A robotic hand's larger joints each need a shaft that brings up to 1.0 N m from a gear to one or two cheeks of the next link, without play, yet lets the cheeks come off for service. From the shaft's middle, the cheeks' inner faces lie at ±7.4 mm, with 4.5 mm square sockets 1.3 mm deep, and M2 screws come through most cheeks into its ends. Two 6 × 10 × 2.5 mm bearings sit at −5.35 to −2.85 and 4.3 to 6.8 mm, a 6 mm bore ring magnet at −2.7 to −1.7 mm, and the gear has a 6.4 mm bore up to 3.2 mm and then a 6.6 mm square recess up to 4.1 mm; 4,500 a year, in grease.

Play-free but removable means a dry press on flats. Each end is a 4.54 mm square, 0.04 mm over its socket, with a 0.3 mm lead-in. Where one end takes the full 1.0 N m, the square sees about 51 MPa in shear before its bore is counted, little for 42CrMo4.

The shaft is turned from 8.5 mm bar and the squares are milled. Journals are 5.98 mm, so the thin bearing rings are bonded and keep their clearance. The squares' corners are rounded to 0.6 mm and measure 5.92 mm across, so the 6 mm bores of bearings and magnet pass over them; 0.5 mm corners would measure 6.006 mm and stop them. Between magnet and gear the diameter is 6.38 mm: its step places the magnet and its surface centres the gear.

A square collar, 6.54 mm wide with 1.5 mm corners, runs from 3.2 to 4.2 mm. It drives the gear and stops it on one face; the gear is also bonded to the shaft, as the collar alone has 0.06 mm of play in the recess. The other face leaves 0.1 mm to the bearing for a shim that sets the tooth mesh. Both ends are tapped M2, 4.5 mm deep, and the core hole runs through.

CAD program (build123d, mm):

```python
"""Large cross shaft, drawn along z with its middle at the origin; the module's x in the comments below is z here."""

import math
from dataclasses import dataclass
from build123d import *

M2 = 2
M2_CORE = 1.6


@dataclass(frozen=True)
class Size:
    """A module's origin lies on the cross shaft, which runs along x; the motor lies along z and the driver board toward +y."""

    name: str
    front: float
    back: float
    nose: float  # head, beyond the shaft
    front_r: float
    back_r: float
    face: float  # shoulder for the reducer
    cap: tuple  # diameter of the bearing cap's seat, and x of its shoulder
    room: tuple  # diameter of the gear room, and x of its floor
    gear_module: float
    tooth_length: float
    gear: tuple  # x of the gear's face, of the floor of its square recess, of its hub's back and of its rim's back
    dog: tuple  # the shaft's square collar in that recess: width and corner radius
    passage: tuple  # diameter of the pinion's room, and z of its floor
    bush: tuple  # for the pinion's nose: bore and outside
    bearing: tuple  # bore, outside, width
    magnet: float
    magnet_h: float
    square: float  # the drive on each end of the shaft
    holes: tuple  # z of the tapped holes in both sides
    rated: float
    peak: float
    slip: float  # torque on the reducer's ring at which the overload clutch lets go
    waves: int  # of that clutch's ring

    @property
    def tail(self):
        return self.face + DRIVE_LENGTH

    @property
    def middle(self):
        """Diameter of the shaft between magnet and collar."""
        return self.bearing[0] + SHAFT_STEP

    @property
    def far_bearing(self):
        """x of the shoulder for the bearing behind the magnet."""
        return MAGNET_X - self.magnet_h - RUNNING_GAP

    @property
    def coil_room(self):
        """Diameter of the room for the flexible circuit's coil, and x of its floor, on which the far bearing's shield lies."""
        return self.bearing[1] + COIL_STEP, self.far_bearing - self.bearing[2] - SHIELD_GAP


MR106 = (6, 10, 2.5)
LARGE = Size("Large", front=8, back=8, nose=7.9, front_r=7.2, back_r=6.5, face=9.1, cap=(14.7, 5.1), room=(14.3, 1.75), gear_module=0.5, tooth_length=2.1,
             gear=(1.95, 3.2, 4.1, 4.9), dog=(6.6, 1.5), passage=(7.4, 4.55), bush=(2, 2.5), bearing=MR106, magnet=9, magnet_h=1, square=4.5, holes=(7, 17.7), rated=0.26, peak=0.78, slip=0.45, waves=14)
LIP_X = 6.8
SQUARE_LEAD = 0.3
BOND_PLAY = 0.02  # these thin rings would lose their clearance in a press fit, so they are bonded
MAGNET_X = -1.7
RUNNING_GAP = 0.15
COIL_STEP = 0.6
SHIELD_GAP = 0.1
SHIM_T = 0.1
SHAFT_STEP, SHAFT_END, SHAFT_TAP, SQUARE_R, DOG_PLAY = 0.4, 8.65, 4.5, 0.5, 0.06
SHAFT_SQUARE_R = 0.6  # more than the sockets' SQUARE_R, so that bearings and magnet pass over the corners
SQUARE_PRESS = 0.04
CHEEK_X = 7.4
DRIVE_LENGTH = 11.1
PLANES = {"X": Plane.YZ, "Y": Plane.XZ, "Z": Plane.XY}  # sketches are drawn in (y, z), (x, z) and (x, y)
CUT = Mode.SUBTRACT


def outline(*corners):
    """A closed sketch through corners (u, v) or (u, v, radius)."""
    points, runs = [Vector(c[0], c[1]) for c in corners], []
    for k, here in enumerate(points):
        back, ahead = (points[k - 1] - here).normalized(), (points[(k + 1) % len(points)] - here).normalized()
        radius, half = corners[k][2] if len(corners[k]) > 2 else 0, math.radians(back.get_angle(ahead)) / 2
        reach = radius / math.tan(half)
        crown = here + (back + ahead).normalized() * (radius / math.sin(half) - radius) if radius else None
        runs.append((here + back * reach, crown, here + ahead * reach))
    edges = []
    for (start, crown, end), (following, _, _) in zip(runs, runs[1:] + runs[:1]):
        if crown is not None:
            edges.append(Edge.make_three_point_arc(start, crown, end))
        if (following - end).length > 1e-6:
            edges.append(Edge.make_line(end, following))
    return Face(Wire(edges))


def box(u0, u1, v0, v1, radius=0):
    return outline((u0, v0, radius), (u1, v0, radius), (u1, v1, radius), (u0, v1, radius))


def disc(diameter, u=0, v=0):
    return Face(Wire.make_circle(diameter / 2, Plane((u, v, 0))))


def on(axis, level, sketch):
    """The sketch, laid square to an axis at that level."""
    return PLANES[axis].offset(-level if axis == "Y" else level) * sketch


def prism(axis, start, end, *sketches, mode=Mode.ADD):
    """Extrudes sketches along an axis from one level to another."""
    way = [math.copysign(axis == a, end - start) for a in "XYZ"]
    return extrude([on(axis, start, s) for s in sketches], abs(end - start), dir=way, mode=mode)


def turned(*corners, mode=Mode.ADD):
    """Revolves an outline of (radius, z) about z."""
    return revolve(on("Y", 0, outline(*corners)), Axis.Z, mode=mode)


def drill(axis, start, end, diameter, *spots):
    prism(axis, start, end, *(disc(diameter, *spot) for spot in spots), mode=CUT)


def tap(axis, start, way, thread, core, tapped, drilled, *spots):
    """A blind tapped hole, from a face at start, the way +1 or -1."""
    drill(axis, start, start + way * tapped, thread, *spots)
    drill(axis, start, start + way * drilled, core, *spots)


def square(width, u=0, v=0, radius=SQUARE_R):
    return box(u - width / 2, u + width / 2, v - width / 2, v + width / 2, radius)


def collar(size):
    """x of both faces of the shaft's square collar: the gear lies against one, the shim and the near bearing against the other."""
    return size.gear[1], LIP_X - size.bearing[2] - SHIM_T


size = LARGE

journal, middle, (width, corner) = (size.bearing[0] - BOND_PLAY) / 2, (size.middle - BOND_PLAY) / 2, size.dog
with BuildPart() as part:
    prism("Z", -SHAFT_END, SHAFT_END, square(size.square + SQUARE_PRESS, radius=SHAFT_SQUARE_R))
    chamfer(part.edges().group_by(Axis.Z)[0] + part.edges().group_by(Axis.Z)[-1], SQUARE_LEAD)
    turned((0, -CHEEK_X), (journal, -CHEEK_X), (journal, MAGNET_X), (middle, MAGNET_X), (middle, collar(size)[0]), (journal, collar(size)[0]), (journal, CHEEK_X), (0, CHEEK_X))
    prism("Z", *collar(size), square(width - DOG_PLAY, radius=corner))
    for way in (-1, 1):
        tap("Z", -way * SHAFT_END, way, M2, M2_CORE, SHAFT_TAP, SHAFT_END, (0, 0))

result = part.part
```
